Under a robot's chassis, a 10 mm plate that carries a wheel and a castor rocks 5° each way on a fixed 12 mm shaft. This part hangs the plate on that shaft, with its underside 17.3 mm above the shaft's axis. The plate has two 6.6 mm holes, 13 mm before and behind the axis, with screw heads on top. Between part and shaft goes a bought bronze bush, 14 mm outside and 17 mm long with its 1 mm flange, which takes the side thrust against the next block. The shaft pulls the part down, away from the plate, with up to 1,100 N, shocks included. Floor dust reaches it. A year's need is four.

The load pulls the lug off its plate, so the screws need deep threads and the bush needs metal all round. A block sawn from 20 by 40 mm aluminium 6061 flat bar gives both with only drilling, tapping and reaming. Tumbling then takes off the sharp edges.

The 20 mm width holds the bush's 16 mm sleeve. The bush is pressed into the bore, and both mouths have a 0.5 mm lead-in. The bore is 14 H7, 14.000 to 14.018 mm, which a stock reamer cuts: a bought bush is already made about 0.03 mm or more over its 14 mm, to be pressed into such a bore. In a bore of 13.98 mm it would be squeezed at least 0.02 mm further and could bind on the 12 mm shaft. The bush sees 1,100 / (12 × 17) = 5.4 MPa, light for bronze at slow rocking.

The block reaches 14 mm below the axis, which leaves 7 mm of metal under the bore. Two M6 threads, 18 mm deep, enter from the top at 13 mm each side of the axis. They pass beside the bore with 3 mm of wall between, and each carries about 550 N, small for an M6 screw.

CAD program (OpenSCAD, mm):

```openscad
// Rocker lug.

$fn = 96;

SIDES = [1, -1];  // left, right
PITCH = [[3, 0.5], [4, 0.7], [5, 0.8], [6, 1], [8, 1.25], [10, 1.5]];  // ISO metric coarse
LEAD_IN = 0.5;
WHEEL_D = 200;
AXLE_Z = WHEEL_D / 2;
PILLOW_H = 33.3;
PIVOT_Z = 116;
PIVOT_D = 12;
PIVOT_BLOCK = [20, 40];
PIVOT_FOOT = 14;
PIVOT_SCREWS = [[0, 13], [0, -13]];
ROCKER_Z = AXLE_Z + PILLOW_H;
eps = 0.01;

module rod(d, z0, z1) {
    translate([0, 0, min(z0, z1)])
        cylinder(d = d, h = abs(z1 - z0));
}

module slab(length, width, z0, z1) {
    translate([-length / 2, -width / 2, z0])
        cube([length, width, z1 - z0]);
}

// A blind thread down from z = 0, with its tap drill three pitches deeper.
module tapped(size, depth) {
    pitch = lookup(size, PITCH);
    rod(size, eps, -depth);
    rod(round((size - pitch) * 10) / 10, eps, -depth - 3 * pitch);
}

// A hole along z through a given length, centred, with a lead-in at each end.
module eased(d, length) {
    rod(d, -length / 2 - eps, length / 2 + eps);
    for (side = SIDES)
        mirror([0, 0, side < 0 ? 1 : 0])
            translate([0, 0, length / 2 - LEAD_IN])
                cylinder(r1 = d / 2, r2 = d / 2 + LEAD_IN + eps, h = LEAD_IN + eps);
}

top = ROCKER_Z;
d = PIVOT_D + 2;  // reamed to H7; the bought bush is made oversize for the press fit

difference() {
    slab(PIVOT_BLOCK[0], PIVOT_BLOCK[1], -PIVOT_FOOT, top - PIVOT_Z);
    rotate([0, 90, 0])
        eased(d, PIVOT_BLOCK[0]);
    for (spot = PIVOT_SCREWS)
        translate([spot[0], spot[1], top - PIVOT_Z])
            tapped(6, 18);
}
```
